The last segment of a prosthetic thumb, seen and touched by visitors; 200 a year. It should look like an adult's: at most 24 mm wide, ending at most 45 mm beyond the joint. Keep it light.

Measure from the joint pin's centre: z along the tip, y toward the palm.

The joint pin is 2.5 mm and turns in a metal hub 6 mm wide and 3 mm in radius, which comes in from the palm side and below. A link, 1.5 mm thick with a 5 mm eye, also comes from there. Its 2 mm pin is at y 2, z 17.5, and its inner face is 7.2 mm from the middle, on the +x side. The link bends the tip by 35°. Both pins have a knurled end, 2.5 mm long and 0.06 mm over size, on the side away from the link.

A soft pad is bonded to a flat that starts at y 0, z 22.5 and leans 46° away from the palm. Its two barbed pegs, 4.5 and 13.5 mm along the flat, have necks of 4.2 and 2.5 mm, barbs 1 mm larger and 2.4 mm of length.

The pad takes 50 N, square to the flat and 12 mm along it, which puts up to 90 N on the link.

A rounded, hollow shape with slots from two sides suits powder printing in PA12, and 200 a year would not repay a mould. It is lacquered for the visitors' hands.

The tip is 21 mm wide. Its nylon ends about 37.4 mm beyond the joint, and the pad 40.5 mm. A 6.4 mm fork takes the hub with 0.2 mm each side, and is cut away toward the palm to leave room for the bend. A separate 2 mm slot takes the link and leaves about 1.5 mm of nylon outside it. Both pins are held in the nylon, in holes reamed 0.02 mm under size, so the tip turns with them. Their knurled ends keep them there when the nylon creeps and the press slackens.

A 9.5 mm bore inside saves weight. Its powder runs out through the larger peg's hole, which the pad then closes, so no opening shows. The peg holes have a narrow neck and a wider bottom for the barbs, which place the pad while its glue cures.

CAD program (CadQuery, mm):

```python
"""Thumb tip."""

import math
import cadquery as cq

PIVOT_D = 2.5
PIN_D = 2
PRESS = 0.02
LINK_SLOT = 2
SIDE_PLAY = 0.2
PEG_D, PEG_BARB, PEG_NECK, PEG_L = (4.2, 2.5), 0.5, 1.2, 2.4
THUMB_HOLLOW = ((-4.8, 6), (-6.6, 22.5), 9.5)
POWDER_WAY = 4.6
THUMB_TIP_PIN = (2, 17.5)
THUMB_LINK_X = 7.2
THUMB_HUB_W = 6
THUMB_HUB_R = 3
THUMB_TIP = [(-7.3, -6, 6, -2.5, 2.5, 3), (-4.5, -9, 9, -6.5, 5.8, 3.5), (0, -10, 10, -9.8, 6.8, 4), (6, -10.3, 10.3, -11.6, 6, 4), (11, -10.5, 10.5, -12.4, 5.6, 4), (17, -10.5, 10.5, -13.2, 6.8, 4),
             (24, -10, 10, -13.9, 5.7, 3.2), (32, -8.3, 8.3, -14.8, 1.2, 2.5), (37.5, -5.8, 5.8, -15.4, -4.8, 2.2), (40.5, -2, 2, -14.4, -10.6, 2)]
THUMB_PAD_SEAT, THUMB_PAD_LEAN, THUMB_PAD_PEGS = (0, 22.5), -46, (4.5, 13.5)


def section(z, x0, x1, y0, y1, n, mid):
    """The outline across Z at z: x0 to x1 wide at height mid, y0 to y1 high. n (above, below): 2 an ellipse, 6 nearly square."""
    x, half, edges = (x0 + x1) / 2, (x1 - x0) / 2, []
    for high, power in zip((y1 - mid, y0 - mid), n):
        turns = [k * math.pi / 400 for k in range(401)]
        rise = [abs(math.sin(t)) ** (2 / power) if 0 < k < 400 else 0 for k, t in enumerate(turns)]
        fine = [cq.Vector(x + half * math.copysign(abs(math.cos(t)) ** (2 / power), math.cos(t)), mid + high * r, z) for t, r in zip(turns, rise)]
        run = [0]
        for a, b in zip(fine, fine[1:]):
            run.append(run[-1] + (b - a).Length)
        points = [fine[0]]
        for k in range(1, 12):
            s = run[-1] * k / 12
            i = sum(r <= s for r in run) - 1
            points.append(fine[i] + (fine[i + 1] - fine[i]) * ((s - run[i]) / (run[i + 1] - run[i])))
        points.append(fine[-1])
        ways = [cq.Vector(0, way * high, 0).normalized() * (run[-1] / 12) for way in (1, -1)]
        edges.append(cq.Edge.makeSpline(points, tangents=ways, parameters=list(range(13)), scale=False))
    return cq.Wire.assembleEdges(edges)


def even(rows, count=18):
    """Rows at even steps, on curves that pass through the given ones and never overshoot them."""
    flat = [(*r[:5], *(r[5] if isinstance(r[5], tuple) else (r[5], r[5])), r[6] if len(r) > 6 else (r[3] + r[4]) / 2) for r in rows]
    steps = [math.hypot(b[0] - a[0], max(abs(v - u) for u, v in zip(a[1:5], b[1:5]))) for a, b in zip(flat, flat[1:])]
    rates = [[(v - u) / h for u, v in zip(a, b)] for a, b, h in zip(flat, flat[1:], steps)]
    slopes = [rates[0], *([2 * p * q / (p + q) if p * q > 0 else 0 for p, q in zip(a, b)] for a, b in zip(rates, rates[1:])), rates[-1]]
    out = []
    for i in range(count):
        s, k = i * sum(steps) / (count - 1), 0
        while k < len(steps) - 1 and s > steps[k]:
            s, k = s - steps[k], k + 1
        t, h = s / steps[k], steps[k]
        r = [(1 + 2 * t) * (1 - t) ** 2 * a + t * (1 - t) ** 2 * h * p + t * t * (3 - 2 * t) * b + t * t * (t - 1) * h * q for a, b, p, q in zip(flat[k], flat[k + 1], slopes[k], slopes[k + 1])]
        out.append((*r[:5], (r[5], r[6]), r[7]))
    return out


def body(rows):
    """A smooth solid along z through rows (z, x0, x1, y0, y1, fullness, widest line)."""
    return cq.Solid.makeLoft([section(*r) for r in even(rows)])


def polar(r, angle):
    return cq.Vector(r * math.cos(math.radians(angle)), r * math.sin(math.radians(angle)), 0)


def outline(x, *rounds):
    """A side view (y, z) at x, of lines and arcs, anticlockwise round (y, z, radius); a negative radius is hollow, and (y, z) a sharp corner."""
    rounds = [(cq.Vector(*c[:2]), c[2] if len(c) > 2 else 0) for c in rounds]
    pairs = list(zip(rounds, rounds[1:] + rounds[:1]))
    out = [math.degrees(math.atan2((b - a).y, (b - a).x) - math.acos((ra - rb) / (b - a).Length)) for (a, ra), (b, rb) in pairs]
    start = rounds[0][0] + polar(rounds[0][1], out[-1])
    side = cq.Workplane("YZ", origin=(x, 0, 0)).moveTo(start.x, start.y)
    for k, ((a, ra), (b, rb)) in enumerate(pairs):
        if ra:
            swept = (out[k] - out[k - 1]) % math.copysign(360, ra)
            side = side.threePointArc(*((a + polar(ra, out[k - 1] + swept * f)).toTuple()[:2] for f in (0.5, 1)))
        end = b + polar(rb, out[k])
        side = side.lineTo(end.x, end.y)
    return side.close()


def hole(at, along, d, depth):
    """The cutter for a hole from a face."""
    return cq.Solid.makeCylinder(d / 2, depth, cq.Vector(at), cq.Vector(along))


def cross_hole(spot, d):
    return hole((-20, *spot), (1, 0, 0), d, 40)


THUMB_PAD = cq.Plane(cq.Location((0, *THUMB_PAD_SEAT), (1, 0, 0), -THUMB_PAD_LEAN))


def pad_seat(part, frame, pegs, hollow):
    """The flat for a pad, and the tip's hollow, whose powder runs out by the larger peg's hole."""
    part = part.cut(cq.Workplane(frame).box(30, 20, 40, centered=(True, False, False)))
    inward = frame.yDir * -1
    for z, d in zip(pegs, PEG_D):
        part = part.cut(hole(frame.toWorldCoords((0, 0, z)), inward, d + 0.1, PEG_NECK))
        part = part.cut(hole(frame.toWorldCoords((0, 0.05 - PEG_NECK, z)), inward, d + 2 * PEG_BARB + 0.3, PEG_L - PEG_NECK + 0.3))
    foot, top = cq.Vector(0, *hollow[0]), cq.Vector(0, *hollow[1])
    outlet = frame.toWorldCoords((0, -PEG_L - 1, pegs[0]))
    part = part.cut(hole(foot, top - foot, hollow[2], (top - foot).Length))
    middle = (foot + top) * 0.5
    return part.cut(hole(middle, outlet - middle, POWDER_WAY, (outlet - middle).Length + POWDER_WAY / 2))


fork_w = THUMB_HUB_W + 2 * SIDE_PLAY
fork = outline(-fork_w / 2, (0, 0, THUMB_HUB_R + 0.4), (-1, -12), (14, -12), (14, 9)).extrude(fork_w)  # fork round the knuckle
link_slot = outline(THUMB_LINK_X - 0.25, (*THUMB_TIP_PIN, 3.3), (0, 5), (14, -2), (14, 20)).extrude(LINK_SLOT)

tip = cq.Workplane(obj=body(THUMB_TIP)).cut(fork).cut(link_slot)
tip = pad_seat(tip, THUMB_PAD, THUMB_PAD_PEGS, THUMB_HOLLOW)
tip = tip.cut(cross_hole((0, 0), PIVOT_D - PRESS)).cut(cross_hole(THUMB_TIP_PIN, PIN_D - PRESS))

result = tip
```
